A robot's hip cradle swings on a drive at its rear and needs a second support in front. This part is that front pivot.

- It is held in the cradle's front wall, which is 12 mm thick and has a bore of 14.98 mm.
- It runs in a 6902 ball bearing, 15 × 28 × 7 mm, whose inner ring is 19.2 mm across outside. The bearing's near face lies 2 mm in front of the cradle wall.
- Radial load: half of the robot's 540 N, plus the hip's 200 N m peak torque taken over 152 mm between the supports, 1.6 kN in all.
- The cradle swings from −18 to 38 degrees.
- Nothing may rub on the bearing's outer ring.
- 600 are needed a year, for dry indoor use.

A round pivot with two seats is a lathe part, made in one clamping so that both seats are concentric. The steel is 42CrMo4, blackened.

One end is 15 mm across and 12 mm long, and is pressed into the full depth of the wall with 0.02 mm of interference. A collar 2 mm thick fills the gap to the bearing and sets its place. At 18 mm it bears on the inner ring and stays inside that ring's 19.2 mm. The journal beyond it is 7 mm long, as wide as the bearing. Chamfers at both ends lead the pin in.

The load acts 5.5 mm from the wall, so it bends the pin with 1,600 × 5.5 = 8,800 N mm. Over a section modulus of 304 mm³ that is 29 MPa. There is room for an 8 mm bore, which takes out 28% of the section but only 8% of its bending stiffness.

CAD program (FreeCAD, mm):

```python
"""Trunnion."""

import FreeCAD as App
import Part
from FreeCAD import Vector


def turned(*points):
    """Revolves a profile of (diameter, z) about Z."""
    corners = [Vector(d / 2, 0, z) for d, z in points]
    profile = Part.Face(Part.makePolygon(corners + corners[:1]))
    return profile.revolve(Vector(0, 0, 0), Vector(0, 0, 1), 360)


pin = turned((8, -12), (14, -12), (15, -11), (15, 0), (18, 0), (18, 2), (15, 2), (15, 8.5), (14, 9), (8, 9))

result = pin
Part.show(result)
```
